The last gear of a toy's wheel drive must let go when a child forces the wheel. Datum: the wheel axle's axis; z runs towards the wheel.

1. It turns and slides on a 3.2 mm axle.
2. It is driven by a 9-tooth pinion, module 0.4, shifted by +0.4 module, 7.15 mm away, with its face from z 2.8 to 6.2. The ratio is 26:9.
3. The axle has a collar, 4.8 mm across, from z 3.8 to 4.6. On it stands a spring, 4.5 mm across and 5 mm long as fitted, which pushes the gear towards the wheel.
4. A disc fixed on the axle, 7.2 mm across, faces it at z 11.2 with six radial teeth, 0.4 mm high with 40° flanks.
5. The drive slips at about 24 mN m, with 6.2 N in the spring.
6. 200,000 a year.

Gear, spring cup and clutch face share one axis and one acetal moulding, which slides on the steel axle without a bush.

The 26 teeth are 2.7 mm wide. At slip they carry 24 / 5.2 = 4.6 N, or 33 / 5.2 = 6.3 N if the gear also drags in its mesh as it slides back. With all of that at one tip, the 0.69 mm root sees 6.3 x 0.78 / 0.21 mm³ = 23 MPa, which is still low for acetal. The teeth have no profile shift, which keeps those roots thick.

A 7.3 mm hub reaches z 11.2 and ends in six notches that match the disc's teeth. The disc's teeth stop 2 mm from the axis, but the notches start at 1.6 mm and run out into the bore. Notches that also stopped at 2 mm would have no gap there, while the bore leaves the gear 0.07 mm of play to each side, and the teeth could catch on the lip left round the bore. A 5.05 mm cup inside takes the axle's collar and the spring, so the spring adds no length. As the clutch rides over, the gear moves back 0.4 mm, from z 3.4 to 3.0, and its whole width stays on the pinion.

The model, in FreeCAD:

```python
"""Output gear."""

import math
import FreeCAD as App
import Part
from FreeCAD import Vector

DRAFT = 1.0
MODULE = 0.4
BACKLASH = 0.08
SMALL_TEETH = 9
OUT_TEETH = 26
OUT_Z = 3.4
OUT_T = 2.7
COLLAR_AT = 3.8
AXLE_COLLAR = (4.8, 0.8)
AXLE_THICK = 3.2
SPRING_L = 5
CLUTCH_D = 7.2
CLUTCH_Z = 11.2
CLUTCH_TEETH = 6
DOG_HIGH, DOG_TOP, DOG_ANGLE, DOG_R = 0.4, 0.4, 40, 2.8  # the clutch's teeth at their mean radius
UP = Vector(0, 0, 1)


def slope(degrees):
    return math.tan(math.radians(degrees))


def peg(at, way, d, length, draft=DRAFT):
    """A round boss or hole, d across at its start; it narrows by the draft, or widens if that is negative."""
    return Part.makeCone(d / 2, d / 2 - length * slope(draft), length, at, way) if draft else Part.makeCylinder(d / 2, length, at, way)


def involute(angle):
    return math.tan(angle) - angle


def half_tooth(teeth, shift, radius):
    """Half the angle that a tooth spans at that radius; pressure angle 20 degrees."""
    pressure = math.radians(20)
    base = MODULE * teeth / 2 * math.cos(pressure)
    return (math.pi / 2 + 2 * shift * math.tan(pressure) - BACKLASH / MODULE / 2) / teeth + involute(pressure) - involute(math.acos(min(base / radius, 1)))


def spur(teeth, shift, z, high):
    """Involute teeth, the first along +x; shifted pinions have their tips cut back, and wheels their root corners filled."""
    root, tip = MODULE * (teeth / 2 + shift - 1.25), MODULE * (teeth / 2 + shift + (0.82 if shift > 0 else 1))
    low = max(MODULE * teeth / 2 * math.cos(math.radians(20)), root + 0.08)

    def at(k, way, r):
        a = 2 * math.pi * k / teeth + way * half_tooth(teeth, shift, r)
        return Vector(r * math.cos(a), r * math.sin(a), z)

    edges = []
    for k in range(teeth):
        edges.append(Part.Arc(*(at(k, -1, r) for r in (low, (low + tip) / 2, tip))).toShape())
        edges.append(Part.LineSegment(at(k, -1, tip), at(k, 1, tip)).toShape())
        edges.append(Part.Arc(*(at(k, 1, r) for r in (tip, (low + tip) / 2, low))).toShape())
        corner = [at(k, 1, root + 0.12), at(k, 1.25, root), at(k + 1, -1.25, root), at(k + 1, -1, root + 0.12)] if teeth > SMALL_TEETH else [at(k, 1, root), at(k + 1, -1, root)]
        points = [at(k, 1, low), *corner, at(k + 1, -1, low)]
        edges += [Part.LineSegment(a, b).toShape() for a, b in zip(points, points[1:])]
    return Part.Face(Part.Wire(edges)).extrude(UP * high)


def clutch_teeth():
    """Radial teeth that bear along their whole flanks. At a friction of 0.2 they ride out at 24 mN m (19 at 0.1, and 33 if the gear also drags in its mesh)."""
    top, foot = DOG_TOP / 2 / DOG_R, (DOG_TOP / 2 + DOG_HIGH / slope(DOG_ANGLE)) / DOG_R
    sections = []
    for r in (AXLE_THICK / 2, CLUTCH_D / 2 + 0.4):
        points = [Vector(r, -foot * r, CLUTCH_Z), Vector(r, -top * r, CLUTCH_Z - DOG_HIGH), Vector(r, top * r, CLUTCH_Z - DOG_HIGH), Vector(r, foot * r, CLUTCH_Z)]
        sections.append(Part.makePolygon(points + points[:1]))
    tooth = Part.makeLoft(sections, True, True)
    return [tooth.rotated(Vector(0, 0, 0), UP, 360 * k / CLUTCH_TEETH) for k in range(CLUTCH_TEETH)]


gear = spur(OUT_TEETH, 0, OUT_Z, OUT_T)
gear = gear.fuse(peg(Vector(0, 0, OUT_Z + OUT_T), UP, CLUTCH_D + 0.1, CLUTCH_Z - OUT_Z - OUT_T, 0.6)).removeSplitter()
gear = gear.cut(peg(Vector(0, 0, OUT_Z), UP, AXLE_COLLAR[0] + 0.25, COLLAR_AT + AXLE_COLLAR[1] + SPRING_L - OUT_Z, 0.6))  # the spring's cup
gear = gear.cut(clutch_teeth())  # the notches run out into the bore, and leave no lip on which the disc's teeth could catch
gear = gear.cut(Part.makeCylinder(AXLE_THICK / 2 + 0.07, 40, Vector(0, 0, -20)))

result = gear
Part.show(result)
```
